A side console in a cockpit rests on supports fixed to the front of the battery bays. Take the craft's mid-plane as height zero and the bay's 0.4 mm firewall as the vertical face. The console's underside lies at 92 mm. Two uprights behind the firewall offer M6 threads at 68 mm, 205 mm each side of the bay's centre. The console's bolt, also M6, stands 26.6 mm in front of the firewall and 100 mm to one side; half the bays have it on the left, half on the right. A battery slides out below, up to 35.5 mm, and a hatch starts at 108 mm. An occupant may lean on the console with 370 N. Three bolts hold the console and its front inner corner overhangs them, so leaning there puts up to 700 N on one support. Four bays have one, 40 a year in all.

Two faces at right angles are wanted, one against the firewall and one under the console, so a length of angle does the job. I saw 436 mm of 40 × 40 × 4 mm angle in 6061-T6, drill it and anodise it.

One leg lies level under the console, the other hangs down to 52 mm. That leaves 16.5 mm over the battery's way, so the support stays in place when a battery is changed.

The length carries the screw holes at ±205 mm with 13 mm beyond their centres. Console holes at both +100 and −100 mm let one part serve left and right bays. All holes are 7.5 mm, which gives each M6 screw 0.75 mm of adjustment all round.

Leaning bends the level leg: 700 × 22.6 N mm, spread over 60 mm of its length, gives 99 MPa in 4 mm metal. 6061-T6 yields at about 240 MPa.

The model, in OpenSCAD:

```openscad
// Console ledge. Carries a console from the uprights, above the way of the pack.
//
// Drawn upside down: z = 0 is the console's underside, 92 above the craft's mid-plane, and z runs down from it.
// x runs from the firewall into the cockpit.

$fn = 96;

RIM_Z = 800;
BEAM_X = 735;
BEAM = 40;
UPRIGHT_Y = 205;
RACK_X = BEAM_X - BEAM / 2;
LEDGE_SCREW_Z = 68;
FRONT_W = 436;
FIREWALL_T = 0.4;
FIREWALL_X = RACK_X - FIREWALL_T;
CONSOLE_Z = 892;
LEDGE_BOLT_AT = [688, 100];
BRACKET = 40;
BRACKET_T = 4;
BRACKET_HOLE = 7.5;

eps = 0.01;

// Its corner lies on the y axis, its legs run along +x and +z.
module angle_bar(length) {
    translate([0, -length / 2, 0]) {
        cube([BRACKET, length, BRACKET_T]);
        cube([BRACKET_T, length, BRACKET]);
    }
}

module bracket_hole() {
    translate([0, 0, -eps])
        cylinder(h = BRACKET_T + 1 + eps, d = BRACKET_HOLE);
}

module ledge_holes() {
    for (side = [1, -1]) {
        translate([FIREWALL_X - LEDGE_BOLT_AT[0], LEDGE_BOLT_AT[1] * side, 0])
            bracket_hole();
        translate([0, UPRIGHT_Y * side, CONSOLE_Z - RIM_Z - LEDGE_SCREW_Z])
            rotate([0, 90, 0])
                bracket_hole();
    }
}

module ledge() {
    difference() {
        angle_bar(FRONT_W);
        ledge_holes();
    }
}

ledge();
```
